One side and half the roof of a robot turret need a cover against epoxy splashes and fingers, which comes off for service with the arm in place. With x forward from the slewing axis and heights from the underside of the turret's floor plate, that plate's side edge is 168.5 mm out with M5 threads at x = -100, 65 and 230, 9.5 mm up; end plates at x = -138 and 268 rise to 248 and 280 mm with 20 mm corner radii, and a reducer's plate 98 to 113 mm out peaks 265 mm up at x = 100. The arm moves within 30 mm of the centreline, and beside it a crank with its rod and screws, up to 87 mm out, swings up through the roof and down past the rear end; 100 a year.

Seen from behind, the cover is a wall that rolls over into a roof, so one sheet does it: 1.5 mm DC01, laser cut, rolled at its corner and powder coated.

The roof falls 4.5 degrees to the rear, which follows the two end plates and clears the reducer's plate by almost 3 mm. The corner's outer radius is 22 mm, to lie over the end plates' rounded corners.

Toward the middle the roof stops 38 mm from the centreline, 8 mm clear of the arm. Behind x = 180 it is cut back to 59 mm, which leaves 6 mm beside the crank's plate, and behind x = -80 to 93 mm, which leaves 6 mm beside the crank's screws. The cut runs out at the rear because the crank swings past that end. The screws and the rod's end sink to the roof only back there, and at x = -80 the rod still passes almost 12 mm above it. A straight cut at 93 mm would leave 40 mm open beside the plate all the way, where now only the last 60 mm of the roof does. Before and behind the crank at least 29 mm stays open from the arm to the roof's edge, and 63 mm at the rear, which lets in splashes, fingers and even a whole hand. The cover is no guard there, so the arm may be driven only while the robot's laser scanners keep people out of its reach. Splashes that fall in must be wiped off before the epoxy sets, with the drives switched off. Three 5.5 mm holes along the foot take the M5 screws; with those out, it comes away to the side, clear of the arm above.

CAD program (CadQuery, mm):

```python
"""Elbow cover. x and y run from the slewing axis, but z from the ground: the underside of the turret's floor plate is at BASE_Z, 577 up."""

import math
import cadquery as cq

SKIN = 1.5
CLEAR = {3: 3.4, 4: 4.5, 5: 5.5, 6: 6.6, 8: 9, 10: 11, 12: 12.5}
SLEW_Z = 580
TURRET_X, TURRET_HALF, TURRET_TOP, TURRET_R, TURRET_SLOPE = (-140, 270), 170, 860, 22, 4.5  # the top falls toward the back
TURRET_BACK_TOP = TURRET_TOP - (TURRET_X[1] - TURRET_X[0]) * math.tan(math.radians(TURRET_SLOPE))
SLOT_HALF = 38
THICK, RECESS = 15, 3  # turret plates; depth of a reducer's pilot
BASE_Z = SLEW_Z - RECESS
CRANK_SLOT, PLATE_SLOT, SCREWS_X = 93, 59, -80  # the roof's edge beside the crank's screws, and beside its plate; the screws sink to the roof only behind this x
TURRET_SIDE_SCREW_X = (-100, 65, 230)

openings = [(TURRET_X[0] - 10, 180, PLATE_SLOT), (TURRET_X[0] - 10, SCREWS_X, CRANK_SLOT)]  # from x, to x, out to y

(rear, front), high, low = TURRET_X, TURRET_TOP - TURRET_R, TURRET_BACK_TOP - TURRET_R
length = math.hypot(front - rear, high - low)

# about the front end of the line where its bend leaves the side
bend_y, inside = TURRET_HALF - TURRET_R, TURRET_R - SKIN
diagonal = math.sqrt(0.5)
top = (
    cq.Workplane("YZ")
    .moveTo(SLOT_HALF, TURRET_R)
    .lineTo(bend_y, TURRET_R)
    .threePointArc((bend_y + TURRET_R * diagonal, TURRET_R * diagonal), (TURRET_HALF, 0))
    .lineTo(TURRET_HALF - SKIN, 0)
    .threePointArc((bend_y + inside * diagonal, inside * diagonal), (bend_y, inside))
    .lineTo(SLOT_HALF, inside)
    .close()
    .extrude(-length)
)
for start, end, out in openings:
    top = top.cut(
        cq.Workplane("XY", origin=((start + end) / 2 - front, 0, inside))
        .rect(end - start, 2 * out)
        .extrude(SKIN)
        .edges("|Z")
        .fillet(6)
    )

cover = (
    cq.Workplane("XZ", origin=(0, TURRET_HALF, 0))
    .polyline([(rear, BASE_Z), (front, BASE_Z), (front, high), (rear, low)])
    .close()
    .pushPoints([(x, BASE_Z + THICK / 2 + 2) for x in TURRET_SIDE_SCREW_X])
    .circle(CLEAR[5] / 2)
    .extrude(SKIN)
    .union(top.rotate((0, 0, 0), (0, 1, 0), -TURRET_SLOPE).translate((front, 0, high)))
)

result = cover
```
